One piece must hold a spring-loaded steering arm on a servo's shaft, and clamp the hub under it. Heights are from the hub's outer face, in mm.

The hub's web there is 0.6 thick with a 2.1 hole. Behind it the shaft has an M2 thread, 4 deep. The arm turns and slides on you by a 3.2 bore; its sleeve, 4.0 outside, ends at 3.25 and must be stopped after sliding out 1.05. Round the sleeve stands a coil spring, 6.3 outside, of 0.8 wire, which needs its outer seat at 4.3. It pushes with 22 N, and with 38 N at the stop, where the sleeve adds about 30 N if the servo stalls. The arm's link boss ends at 4.6, and the steering rod moves just beyond it. Your piece is removed with a hand tool for service, in dusty conditions. Quantity 5,000 a year.

Clamp, pivot, spring seat and stop share one axis, so a shoulder screw does all four.

The pivot is 3.15 mm for the arm's 3.2 mm bore and 4.3 mm long, which puts the head's underside at the spring's seat and exactly 1.05 mm from the sleeve. The shoulder lands on the hub's web, so tightening clamps the hub and never squeezes the arm.

The head is 6.5 mm across, to cover the spring, and only 0.3 mm thick, so it ends level with the arm's boss, clear of the rod. As a thin ring bent by 38 N at the coil's mean radius it sees about 300 MPa at its root, and the sleeve adds some 50. That asks for tempered 42CrMo4.

The M2 thread reaches 3.4 mm into the shaft, short of its 4 mm. A 1.5 mm relief lets it run out before the shoulder. A 1.5 mm hexagon socket, 1.4 mm deep, goes down into the pivot, where there is metal for it. The screw is turned from bar and nickel plated.

The model, in build123d:

```python
"""Saver retainer."""

from build123d import *

LEAD_IN = 0.1
SERVO_H = 29.4
M2 = 2
WEB_T = 0.6
WEB_Z = SERVO_H + WEB_T
HEAD_D, HEAD_Z, HEAD_T = 6.5, 34.3, 0.3
PIVOT_D = 3.15
RETAINER_THREAD_L, RELIEF_D, RELIEF_L = 4, 1.5, 0.9
SOCKET_AF, SOCKET_DEPTH = 1.5, 1.4


def turned(points):
    """A body of revolution about z from its half section [(r, z), ...]."""
    with BuildPart(mode=Mode.PRIVATE) as body:
        with BuildSketch(Plane.XZ):
            with BuildLine():
                Polyline(*points, close=True)
            make_face()
        revolve(axis=Axis.Z)
    return body.part


def retainer_profile():
    """(r, z) from the thread's tip to the top of the head; z = 0 bears on the hub's web."""
    head = HEAD_Z - WEB_Z
    return [(M2 / 2 - 0.25, -RETAINER_THREAD_L), (M2 / 2, 0.25 - RETAINER_THREAD_L), (M2 / 2, -RELIEF_L), (RELIEF_D / 2, -RELIEF_L), (RELIEF_D / 2, 0),
            (PIVOT_D / 2 - LEAD_IN, 0), (PIVOT_D / 2, LEAD_IN), (PIVOT_D / 2, head),
            (HEAD_D / 2, head), (HEAD_D / 2, head + HEAD_T - 0.1), (HEAD_D / 2 - 0.1, head + HEAD_T)]


top = HEAD_Z + HEAD_T - WEB_Z
with BuildPart() as retainer:
    add(turned([(0, -RETAINER_THREAD_L), *retainer_profile(), (0, top)]))
    with BuildSketch(Plane.XY.offset(top)):
        RegularPolygon(SOCKET_AF / 2, 6, major_radius=False)
    extrude(amount=-SOCKET_DEPTH, mode=Mode.SUBTRACT)
    with Locations((0, 0, top)):
        Hole(SOCKET_AF / 2 - 0.01, SOCKET_DEPTH + 0.3)

result = retainer.part
```
